- Front cross member of an outdoor rover's frame. It closes the nose and carries the front ends of two bearers under a robot arm.
- Datum: middle of the member, x to the left. All neighbouring tubes are 19.05 mm square aluminium at the same height, flush above and below.
- Two side tubes meet it. Centrelines cross at x = ±154.6, and the side tubes run back and outward, 21° from straight back.
- The bearers butt against its rear face at x = ±72.
- A deck sheet lies on top, held by M3 screws at x = -120, 0 and 120. A camera housing hangs below from M3 screws at x = ±30.
- Load: 400 N downward with the arm at full reach, half at each bearer.
- Rain and mud. One a year.

The joints want a straight member of the same section as its neighbours, so I saw it from 19.05 mm square 6061-T6 tube with a 2.1 mm wall and weld it in.

The side tubes turn off at 111°, so both ends are mitred 34.5° from square and the corners close without filler pieces. The front edge is 322 mm long, the rear one 296.

Each bearer puts 200 N on it, 82.6 mm from the corner: 16.5 N m. Less the holes, the section modulus is about 550 mm³, which gives 30 MPa. That is low enough for metal softened by the welds.

A 2.1 mm wall holds only four turns of an M3 thread, so the screws get rivet nuts in 5 mm holes. All five holes go through both walls. One drilling set-up then serves the deck above and the camera below.

CAD program (CadQuery, mm):

```python
"""Nose tube."""

from math import radians, tan
import cadquery as cq


def tand(angle):
    return tan(radians(angle))


def both(size, centre=0):
    return (centre - size, centre + size)


RIVET_NUT = {3: (5, 9), 5: (7, 12)}
TUBE, TUBE_WALL, TUBE_R = 19.05, 2.1, 1.5  # frame section
FRAME_X = 238
FRAME_NOSE = -440
KNEE_Y, NOSE_ANGLE = -238, 21
RAIL_X = FRAME_X - TUBE / 2
NOSE_Y = FRAME_NOSE + TUBE / 2
NOSE_X = RAIL_X - (KNEE_Y - NOSE_Y) * tand(NOSE_ANGLE)
NOSE_SCREWS_X = (-120, 0, 120)
NOSE_CAMERA_X = 30

NOSE_MITRE = (90 - NOSE_ANGLE) / 2
start = -NOSE_X
end = NOSE_X
mitres = (NOSE_MITRE, -NOSE_MITRE)
upright = NOSE_SCREWS_X + both(NOSE_CAMERA_X)

length = end - start + 2 * TUBE
bore = TUBE - 2 * TUBE_WALL
first, last = (TUBE * tand(m) for m in mitres)

mitred = (
    cq.Workplane("XY")
    .polyline([(start - first, -TUBE), (end - last, -TUBE), (end + last, TUBE), (start + first, TUBE)])
    .close()
    .extrude(TUBE, both=True)
)

tube = (
    cq.Workplane("XY")
    .box(length, TUBE, TUBE)
    .edges("|X")
    .fillet(TUBE_R)
    .cut(cq.Workplane("XY").box(length, bore, bore))
    .intersect(mitred)
    .copyWorkplane(cq.Workplane("XY", origin=(0, 0, TUBE / 2)))
    .pushPoints([(x, 0) for x in upright])
    .hole(RIVET_NUT[3][0])
)

result = tube
```
